Fingers must not reach a cable stripper's gears from the front, through the open inner side of their guard. This cover closes that side ahead of the blade shaft, and stays on the side frame when the guard comes off. From the shaft's lowest axis, y to the rear and z up, the guard's inside follows a 138.5 mm radius to (−123, 63), then runs straight to (−209, −105), (−136, −152) and level to the rear. Its edge starts 6 mm out from the frame. The frame's front edge is at y = −60, and its window, where the shaft lifts out, begins at y = −38. It has M6 threads at y = −49, z = 5, −50 and −105, and a tie bolt's head at (−46, −132), 18.5 mm across. There is no working load; 300 are needed a year.

A flat sheet screwed to the frame is enough, so the shield is laser cut from 2 mm DC01 and painted. It reaches almost 150 mm past the frame's front edge without support, and carries only its own weight there.

Its outline repeats the guard's inner shape. The sheet lies flat on the frame, 2 mm thick, so a slot of 4 mm is left to the guard's edge. That is too narrow for a finger, and the guard slides on without touching.

The rear edge stops at y = −40, 2 mm short of the window, which leaves the shaft's way up free. At the lower rear corner a step, up to z = −120 and forward to y = −60, clears the tie bolt's head. Three 6.6 mm holes match the frame's threads, and most corners are rounded to 4 mm.

The part in FreeCAD (millimetres):

```python
"""Gear shield. Closes the gear guard's inner side in front of the right frame's window, and leaves the blade shaft free to lift out.

Drawn flat, from the blade shaft's lowest axis: x runs to the rear (the brief's y), y up (the brief's z), and z out from the frame's face."""

import math
import FreeCAD as App
import Part
from FreeCAD import Vector

HEAD_HALF = 60
ROLLER_Z, CENTRES = 660, 90
BLADE_Z = ROLLER_Z + CENTRES  # the blade shaft at its lowest
WINDOW = 76
JAMB_Y = 49
SHEET = 2
PLATE_CORNER = 4
GUARD_SHEET = 1.5
GEAR_GUARD = (BLADE_Z, 140, 63, 190, 42)
GEAR_GUARD_FLOOR, GEAR_GUARD_KNEE = 596, -136
SHIELD_GAP, SHIELD_FOOT, SHIELD_SCREW_Z = 2, 630, (645, 700, 755)
CLEAR = {4: 4.5, 5: 5.5, 6: 6.6, 8: 9, 10: 11, 12: 13.5}
PZ = Vector(0, 0, 1)


def sin(degrees):
    return math.sin(math.radians(degrees))


def cos(degrees):
    return math.cos(math.radians(degrees))


def tan(degrees):
    return math.tan(math.radians(degrees))


def guard_point(guard, down, inset=0):
    """A point on a guard's straight front, so far down from where it leaves the round."""
    _, radius, slope, *_ = guard
    return Vector(-(radius - inset) * sin(slope) - down * cos(slope), (radius - inset) * cos(slope) - down * sin(slope), 0)


def gear_floor_inside():
    """Knee and front edge of the inside of the gear guard's floor."""
    z, _, _, length, _ = GEAR_GUARD
    low, front = GEAR_GUARD_FLOOR - z, guard_point(GEAR_GUARD, length, GUARD_SHEET)
    slope = math.degrees(math.atan2(front.y - low, GEAR_GUARD_KNEE - front.x))
    knee = Vector(GEAR_GUARD_KNEE + GUARD_SHEET * tan(slope / 2), low + GUARD_SHEET, 0)
    return knee, front + Vector(GUARD_SHEET * sin(slope), GUARD_SHEET * cos(slope), 0)


knee, front = gear_floor_inside()
r, foot, jamb = GEAR_GUARD[1] - GUARD_SHEET, SHIELD_FOOT - BLADE_Z, -WINDOW / 2 - SHIELD_GAP
tangent, top = guard_point(GEAR_GUARD, 0, GUARD_SHEET), Vector(jamb, math.sqrt(r**2 - jamb**2), 0)

outline = Part.makePolygon([
    tangent,
    front,
    knee,
    Vector(-HEAD_HALF, knee.y, 0),
    Vector(-HEAD_HALF, foot, 0),
    Vector(jamb, foot, 0),
    top,
])
middle = (tangent + top).normalize() * r
arc = Part.Arc(top, middle, tangent).toShape()
flat = Part.Face(Part.Wire(outline.Edges + [arc]))
shield = flat.extrude(PZ * SHEET)

# all upright edges but the one where the straight front runs smoothly into the round
smooth = tangent + PZ * (SHEET / 2)
corners = [
    e for e in shield.Edges
    if e.BoundBox.ZLength > SHEET / 2 and e.CenterOfMass.distanceToPoint(smooth) > 1
]
shield = shield.makeFillet(PLATE_CORNER, corners)

for z in SHIELD_SCREW_Z:
    shield = shield.cut(Part.makeCylinder(CLEAR[6] / 2, SHEET, Vector(-JAMB_Y, z - BLADE_Z, 0)))

result = shield
Part.show(result)
```
